The body of a small linear axis carries a guide rail and encloses a screw-driven carriage. Datum: y from the centre plane, z from the underside.
- Length 352 mm; the table and its end caps pass above z = 60.5.
- Rail 15 mm wide, 345 long, base at z = 8, located sideways against one edge; six M4 at 60 pitch.
- Carriage inside: 34 wide from z = 12.5 to z = 29, 38 wide to z = 42, then 41 wide to z = 55. Its 27 mm neck leaves through the top.
- A cover strip 32 x 0.15 lies flush over the opening on two magnet strips 2 x 1.
- Each end takes four M5 at (±19.5, 9) and (±24, 37), and two 3 mm dowels, 6 deep, at (±24, 30).
- Size 5 slots for M5 nuts: each side at z = 10 and 50, underneath at y = ±14.
- Loads: 2,200 N down; 4.3 kN peak thrust at z = 49.
- Dry chips, 5 to 45 °C. 300 a year.

Slots, cavity and screw channels all run the full length, so this is an extrusion; 106 m a year carries the die. 6063 extrudes such thin-lipped slots well.

A section open at the top does not hold its opening closely. It is therefore extruded 0.8 mm narrow on each side, and the opening is milled to 28 mm in the same set-up as the rail seat. That leaves the neck 0.5 mm per side, in line with the rail. The seat is 15.1 wide and cut 3 mm into the 11 mm floor, so the rail can be pressed against one shoulder, and 8 mm remain for the M4 threads.

The cavity is 40 wide and opens to 43 beside the carriage's wider part, 1 mm clear per side. The rebate, 32.4 wide and 1.15 deep, takes strip and magnets flush. M5 threads are cut 15 deep into the extruded channels, so they need no drilling. A closed chamber in each wall saves metal.

CAD program (CadQuery, mm):

```python
"""Body profile."""

import cadquery as cq

LENGTH = 400
WIDTH = 60
EDGE_BREAK = 0.3
DOWEL_ROOM = 0.5
PITCH = {3: 0.5, 4: 0.7, 5: 0.8, 6: 1}  # ISO 261 coarse threads
BLOCK_L = 35
PLATE_L = 13
END_DOWEL_D, END_DOWEL_L, END_DOWEL_Y, END_DOWEL_Z = 3, 12, 24, 30  # in H7 holes of the profile
BODY_L = LENGTH - BLOCK_L - PLATE_L
BODY_H, BODY_CHAMFER, BODY_EDGE_R = 60, 2, 0.6
LOWER_SLOT_Z, UPPER_SLOT_Z = 10, 50
UNDER_SLOT_Y = 14
SLOT_MOUTH, SLOT_LIP, SLOT_DEPTH, SLOT_ROOM, SLOT_BEVEL = 5.2, 1.8, 6.3, 11.5, 3  # T-slot size 5; round-backed nuts to M5 roll in from the front
LINE_Z, LINE_DEPTH = 18, 0.4  # fine vee along each side
CAVITY_W, FLOOR_Z, FLOOR_BEVEL, CAVITY_TOP, LIP_Z = 40, 11, 4, 56, 58
FLARE, FLARE_Z = 1.5, 41  # cavity and carrier widen beside the ball nut
OPENING_W, REBATE_W, OPENING_STOCK = 28, 32.4, 0.8  # milled with the rail's seat: an open extrusion strays by more than their play
CHAMBER_Y, CHAMBER_Z, CHAMBER_W, CHAMBER_H, CHAMBER_R = 25, 22, 6, 9, 1.5
PORTS = [(19.5, 9), (24, 37)]  # screw channels for M5 (y, z); the lower ones are closed, and tie the walls to the floor
PORT_SLIT, PORT_THREAD_L = 2.4, 15
SEAT_Z, SEAT_PLAY = 8, 0.1  # milled seat of the rail, which lies against its back shoulder
RAIL_W = 15
RAIL_PITCH = 60
RAIL_HOLES = 6
STRIP_T = 0.15
HOLD_T = 1
SIDES = (-1, 1)
PORT_SPOTS = [(s * y, z) for y, z in PORTS for s in SIDES]
END_DOWEL_SPOTS = [(s * END_DOWEL_Y, END_DOWEL_Z) for s in SIDES]


def section():
    """A workplane across y and z, at the drive end of the body."""
    return cq.Workplane("YZ", origin=(-BODY_L / 2, 0, 0))


def half_body():
    """The extruded body on the +y side."""
    slot = (  # mouth on the origin, depth along -y
        section()
        .polyline([
            (0, -SLOT_MOUTH / 2), (-SLOT_LIP, -SLOT_MOUTH / 2), (-SLOT_LIP, -SLOT_ROOM / 2),
            (-SLOT_DEPTH + SLOT_BEVEL, -SLOT_ROOM / 2), (-SLOT_DEPTH, -SLOT_ROOM / 2 + SLOT_BEVEL),
            (-SLOT_DEPTH, SLOT_ROOM / 2 - SLOT_BEVEL), (-SLOT_DEPTH + SLOT_BEVEL, SLOT_ROOM / 2),
            (-SLOT_LIP, SLOT_ROOM / 2), (-SLOT_LIP, SLOT_MOUTH / 2), (0, SLOT_MOUTH / 2),
        ])
        .close()
        .extrude(BODY_L)
    )
    cavity = (  # cavity and top opening
        section()
        .polyline([
            (0, FLOOR_Z), (CAVITY_W / 2 - FLOOR_BEVEL, FLOOR_Z), (CAVITY_W / 2, FLOOR_Z + FLOOR_BEVEL), (CAVITY_W / 2, FLARE_Z),
            (CAVITY_W / 2 + FLARE, FLARE_Z + FLARE), (CAVITY_W / 2 + FLARE, CAVITY_TOP),
            (OPENING_W / 2, LIP_Z), (OPENING_W / 2 - OPENING_STOCK, LIP_Z), (OPENING_W / 2 - OPENING_STOCK, BODY_H), (0, BODY_H),
        ])
        .close()
        .extrude(BODY_L)
    )
    line = section().center(WIDTH / 2, LINE_Z).polygon(4, 2 * LINE_DEPTH).extrude(BODY_L)
    chamber = (
        section()
        .center(CHAMBER_Y, CHAMBER_Z)
        .rect(CHAMBER_W, CHAMBER_H)
        .extrude(BODY_L)
        .edges("|X")
        .fillet(CHAMBER_R)
    )
    channels = section().pushPoints(PORTS).circle((5 - PITCH[5]) / 2).extrude(BODY_L)
    slit = section().center(PORTS[1][0] - 5 / 2, PORTS[1][1]).rect(5, PORT_SLIT).extrude(BODY_L)
    return (
        section()
        .rect(WIDTH / 2, BODY_H, centered=False)
        .extrude(BODY_L)
        .cut(slot.translate((0, WIDTH / 2, LOWER_SLOT_Z)))
        .cut(slot.translate((0, WIDTH / 2, UPPER_SLOT_Z)))
        .cut(slot.rotate((0, 0, 0), (1, 0, 0), -90).translate((0, UNDER_SLOT_Y, 0)))
        .edges("|X")
        .filter(lambda e: e.Center().y > 1 and e.Center().z < BODY_H - 1
                and (e.Center().y > WIDTH / 2 - 0.1 or e.Center().z < 0.1))
        .fillet(BODY_EDGE_R)
        .edges(">Y and >Z")
        .chamfer(BODY_CHAMFER)
        .cut(line)
        .cut(cavity)
        .cut(chamber)
        .cut(channels)
        .cut(slit)
    )


seat = (
    cq.Workplane("XY", origin=(0, -SEAT_PLAY / 2, SEAT_Z))
    .box(BODY_L, RAIL_W + SEAT_PLAY, FLOOR_Z - SEAT_Z, centered=(True, True, False))
)
# opening for the carrier's neck, and the rebate of the strip and its magnets
opening = cq.Workplane("XY", origin=(0, 0, LIP_Z)).rect(BODY_L, OPENING_W).extrude(BODY_H - LIP_Z)
rebate = cq.Workplane("XY", origin=(0, 0, BODY_H)).rect(BODY_L, REBATE_W).extrude(-(STRIP_T + HOLD_T))

body = half_body().mirror("XZ", union=True).cut(seat).cut(opening).cut(rebate)
body = (
    body.copyWorkplane(cq.Workplane("XY", origin=(0, 0, SEAT_Z)))
    .rarray(RAIL_PITCH, 1, RAIL_HOLES, 1)
    .hole(4, SEAT_Z)  # M4 through
)
for s in SIDES:
    end = cq.Workplane(cq.Plane(origin=(s * BODY_L / 2, 0, 0), xDir=(0, s, 0), normal=(s, 0, 0)))
    body = (
        body.copyWorkplane(end)
        .pushPoints(PORT_SPOTS)
        .hole(5, PORT_THREAD_L)  # M5 in the screw channels
        .copyWorkplane(end)
        .pushPoints(END_DOWEL_SPOTS)
        .cskHole(END_DOWEL_D, END_DOWEL_D + 2 * EDGE_BREAK, 90, END_DOWEL_L / 2 + DOWEL_ROOM)
    )

result = body
```
